The elbow of a welding robot has an open tray where its leads branch off. This part closes it. Positions are x forward / z up in mm from the elbow axis; heights count outward from the tray's joint face.

- Joint face corners: 103/297, 103/156, 136/134, 222/174, 224/301.
- M4 threads, 10 mm deep: 112/288, 205/283, 213/183, 152/151.
- The tallest content, a connector at about 146/205, reaches a height of 63.4 mm.
- A 40 mm corrugated conduit enters from behind and below, its axis 52° below level through 88/140, at height 30. The cover must grip its outer half.
- A motor in a foam collar passes through the rear wall. The cover's share of the collar reaches to height 43.4, from z 186 to 259.
- Spatter, dust and knocks from fixtures.
- 4,000 a year, removed for service.

The box is deep, has two odd-shaped openings and gets knocked, so I choose die-cast A380 with a 3 mm wall, painted. The volume carries the die.

It stands 67 mm high and leaves 64 mm inside, just 0.6 mm over the connector. The side walls lean in toward a smaller roof, which gives draft and lets fixtures slide off. The roof's edge is rounded to 10 mm.

The screws would have to be over 70 mm long if they started at the roof. Instead, notches run down the corners and leave 4 mm of metal under each head, so M4 × 12 is enough.

An arched spout follows the conduit's slope. Its bore is 38.5 mm, so it presses 0.75 mm into the corrugations round the conduit's outer half. The motor's opening is cut from the joint edge, so the cover slides on over motor and collar. It is about 0.5 mm tighter than the foam above, below and on the outer side, which seals it. Below the motor this takes a wall of its own: if the conduit's bore ran on into this opening, it would take away the lower edge. That would leave a slot behind the foam, 5.7 mm wide at the joint face and closing at height 38, which lets dust in. So a 3 mm wall stands across the bore directly under the opening, at z 183.4 to 186.4 on the joint face, from the spout's wall to the inner face of the rear wall and from the joint face to the bore's crown. Both its faces have 2° of draft, so it thickens toward the crown. Its upper face rises with the opening's edge, to z 187.7 at height 38, and presses on the foam all the way. Two bands on the spout and a small ledge over the motor complete the outside.

The model, in CadQuery:

```python
"""Cable box cover. x is forward, y to the left and z up from the elbow axis; the joint face lies at y = -92, and the cover rises from it toward -y."""

import math
import cadquery as cq

ELBOW_RISE = 200
DIE_DRAFT = 2
CLEARANCE = 4.5  # M4
CAP_HEAD = 7  # ISO 4762, M4

CONDUIT = 40
NIP = 1.5
CABLE_BOX_Y = -92
CABLE_BOX_FACE = -159
COVER_WALL = 3
SPOUT_AT, SPOUT_ANGLE, SPOUT_Y = (88, 140), 232, -122
SPOUT_BANDS, SPOUT_BAND_W, SPOUT_BAND_H, EAVE = (0, 15), 10, 1.5, (88, 110, 259.5, 265.5)
ROLL_MODULE = 1.5
ROLL_GEAR, ROLL_PINION = 81, 59  # teeth
PINION_ANGLE = 14
MOTOR_NOTCH = (66, 72)
NOTCH_DROP = 3


def right(y):
    return cq.Plane((0, y, 0), (1, 0, 0), (0, -1, 0))


def left(y):
    return cq.Plane((0, y, 0), (1, 0, 0), (0, 1, 0))


def polar(radius, angle, x=0, y=0):
    return x + radius * math.cos(math.radians(angle)), y + radius * math.sin(math.radians(angle))


def corners(points):
    """The arcs (x, y, radius) that round the corners (x, y, radius) of an anticlockwise polygon; a hollow one has a negative radius."""
    arcs = []
    for before, (x, y, radius), after in zip(points[-1:] + points[:-1], points, points[1:] + points[:1]):
        a = cq.Vector(x - before[0], y - before[1]).normalized()
        b = cq.Vector(after[0] - x, after[1] - y).normalized()
        radius = math.copysign(radius, a.cross(b).z)
        reach = radius / (1 + a.dot(b))
        arcs.append((x - (a.y + b.y) * reach, y + (a.x + b.x) * reach, radius))
    return arcs


def oblong(x0, x1, y0, y1, radius):
    return corners([(x0, y0, radius), (x1, y0, radius), (x1, y1, radius), (x0, y1, radius)])


def centred(width, height, radius, x=0, y=0):
    return oblong(x - width / 2, x + width / 2, y - height / 2, y + height / 2, radius)


def inset(arcs, by):
    return [(x, y, radius - by) for x, y, radius in arcs]


def tangents(arcs):
    """The straight from each arc to the next, as (start, end, heading)."""
    lines = []
    for (x0, y0, r0), (x1, y1, r1) in zip(arcs, arcs[1:] + arcs[:1]):
        heading = math.degrees(math.atan2(y1 - y0, x1 - x0) - math.asin((r1 - r0) / math.hypot(x1 - x0, y1 - y0)))
        lines.append((polar(r0, heading - 90, x0, y0), polar(r1, heading - 90, x1, y1), heading))
    return lines


def contour(arcs):
    """The closed wire of a band wrapped round the arcs."""
    lines = tangents(arcs)
    sketch = cq.Workplane("XY").moveTo(*lines[-1][1])
    for (x, y, radius), before, line in zip(arcs, lines[-1:] + lines[:-1], lines):
        sweep = (line[2] - before[2]) % 360 - (360 if radius < 0 else 0)
        if radius:
            sketch = sketch.threePointArc(polar(radius, before[2] - 90 + sweep / 2, x, y), line[0])
        sketch = sketch.lineTo(*line[1])
    return sketch.close()


def way_out(arcs, x, y):
    """The heading from a point inside a convex outline to its nearest edge."""
    lines = tangents(arcs)
    ways = []
    for (cx, cy, radius), before, line in zip(arcs, lines[-1:] + lines[:-1], lines):
        start, end = before[2] - 90, line[2] - 90
        heading = math.degrees(math.atan2(y - cy, x - cx))
        if (heading - start) % 360 > (end - start) % 360:  # the arc does not face the point, but its straight may
            heading = end
        nx, ny = polar(1, heading)
        ways.append((radius + (cx - x) * nx + (cy - y) * ny, heading))
    return min(ways)[1]


def lobe(arcs, x, y, radius, flare, reach=16):
    """The outline of a screw's boss or notch, which runs out through the nearest edge of the arcs."""
    return [(x, y, radius), (*polar(reach, way_out(arcs, x, y), x, y), radius + flare)]


def prism(plane, arcs, height, draft=0, edge=0):
    """An outline extruded from the plane with draft, its far edge rounded."""
    part = contour(arcs).extrude(height, taper=draft)
    if edge:
        part = part.faces(">Z").edges().fillet(edge)
    return cq.Workplane(obj=part.val().moved(cq.Location(plane)))


def slab(arcs, y0, y1, draft=0, edge=0):
    """A side outline (x, z) extruded across the robot from y0 to y1."""
    if y1 < y0:
        return prism(right(y0), arcs, y0 - y1, draft, edge)
    return prism(left(y0), [(x, -z, radius) for x, z, radius in reversed(arcs)], y1 - y0, draft, edge)


CABLE_BOX = corners([(103, 297, 12), (103, 156, 14), (136, 134, 14), (222, 174, 22), (224, 301, 40)])
CABLE_BOX_TOP = corners([(107, 262, 12), (107, 164, 14), (138, 146, 14), (196, 174, 16), (198, 264, 18)])
CABLE_BOX_SCREWS = [(112, 288), (205, 283), (213, 183), (152, 151)]
SPOUT_DIR = cq.Vector(math.cos(math.radians(SPOUT_ANGLE)), 0, math.sin(math.radians(SPOUT_ANGLE)))
PINION_Y, PINION_Z = polar(ROLL_MODULE * (ROLL_GEAR + ROLL_PINION) / 2, 180 - PINION_ANGLE, 0, ELBOW_RISE)


def spout_outline(half, start=0, end=62):
    """The conduit's spout on the cable box, seen from the side, between two depths behind its mouth."""
    return corners([
        (*polar(across, SPOUT_ANGLE + 90, *polar(-depth, SPOUT_ANGLE, *SPOUT_AT)), 4)
        for depth, across in ((start, -half), (start, half), (end, half), (end, -half))
    ])


COVER_LAND = 4  # under the head of a cover screw


def scallops(flare):
    """The notches in the cover's edge for the heads of its screws, with their cored holes, and the bosses that these raise inside it."""
    lean = math.tan(math.radians(DIE_DRAFT))
    radius, crown = CAP_HEAD / 2 + 1 + (CABLE_BOX_Y - CABLE_BOX_FACE) * lean, CABLE_BOX_FACE - 1
    notches, holes, bosses = [], [], []
    for x, z in CABLE_BOX_SCREWS:
        notches.append(slab(lobe(CABLE_BOX, x, z, radius, flare), crown, CABLE_BOX_Y - COVER_LAND, DIE_DRAFT, 0.6))
        holes.append(cq.Workplane(obj=cq.Solid.makeCone(
            CLEARANCE / 2, CLEARANCE / 2 + 6 * lean, 6, cq.Vector(x, CABLE_BOX_Y + 1, z), cq.Vector(0, -1, 0)
        )))
        bosses.append(slab(lobe(CABLE_BOX, x, z, radius + COVER_WALL, flare), crown, CABLE_BOX_Y + 2, DIE_DRAFT))
    return notches + holes, bosses


def tunnel(radius, start, length, foot):
    """An arch over the conduit, along the spout."""
    splay = radius + 2
    origin = cq.Vector(SPOUT_AT[0], SPOUT_Y, SPOUT_AT[1]) + SPOUT_DIR * start
    return prism(cq.Plane(origin, (0, 1, 0), SPOUT_DIR), [(0, 0, radius), (foot, -splay, 0), (foot, splay, 0)], length)


def cover_form(wall):
    """The domed body of the cover, drawn in by the wall."""
    wires = [
        contour(inset(outline, wall)).val().moved(cq.Location(right(y)))
        for y, outline in ((CABLE_BOX_Y, CABLE_BOX), (CABLE_BOX_FACE + wall, CABLE_BOX_TOP))
    ]
    return cq.Workplane(obj=cq.Solid.makeLoft(wires, True)).faces("<Y").edges().fillet(10 - wall)


def cable_cover_forms():
    """The outer form of the cable box's cover, and the room in it with the ways for the conduit and the R motor."""
    notches, bosses = scallops(6)
    foot = CABLE_BOX_Y - SPOUT_Y

    spout = tunnel(CONDUIT / 2 + COVER_WALL, -60, 62, foot).intersect(
        slab(spout_outline(30), CABLE_BOX_Y, CABLE_BOX_FACE, DIE_DRAFT)
    )
    outer = cover_form(0).union(spout)
    for depth in SPOUT_BANDS:
        band = slab(spout_outline(36, depth, depth + SPOUT_BAND_W), CABLE_BOX_Y, CABLE_BOX_FACE, DIE_DRAFT)
        outer = outer.union(band.intersect(tunnel(CONDUIT / 2 + COVER_WALL + SPOUT_BAND_H, -60, 62, foot)))
    outer = outer.union(slab(oblong(*EAVE, 2.4), CABLE_BOX_Y, CABLE_BOX_FACE + 16, DIE_DRAFT))
    for notch in notches:
        outer = outer.cut(notch)

    sill = PINION_Z - NOTCH_DROP - MOTOR_NOTCH[1] / 2  # the lower edge of the motor's opening, on the joint face
    bore = tunnel((CONDUIT - NIP) / 2, -60, 64, foot).intersect(
        slab(oblong(60, 150, 110, sill - COVER_WALL, 4), CABLE_BOX_Y, CABLE_BOX_FACE, DIE_DRAFT)
    )  # leaves a wall under that opening, for the collar to seal on
    motor_notch = slab(
        centred(30, MOTOR_NOTCH[1], 3, 101, PINION_Z - NOTCH_DROP), CABLE_BOX_Y, PINION_Y - MOTOR_NOTCH[0] / 2, DIE_DRAFT
    )
    room = cover_form(COVER_WALL)
    for boss in bosses:
        room = room.cut(boss)
    room = room.union(bore).union(motor_notch)
    return outer, room


outer, room = cable_cover_forms()
result = outer.cut(room)
```
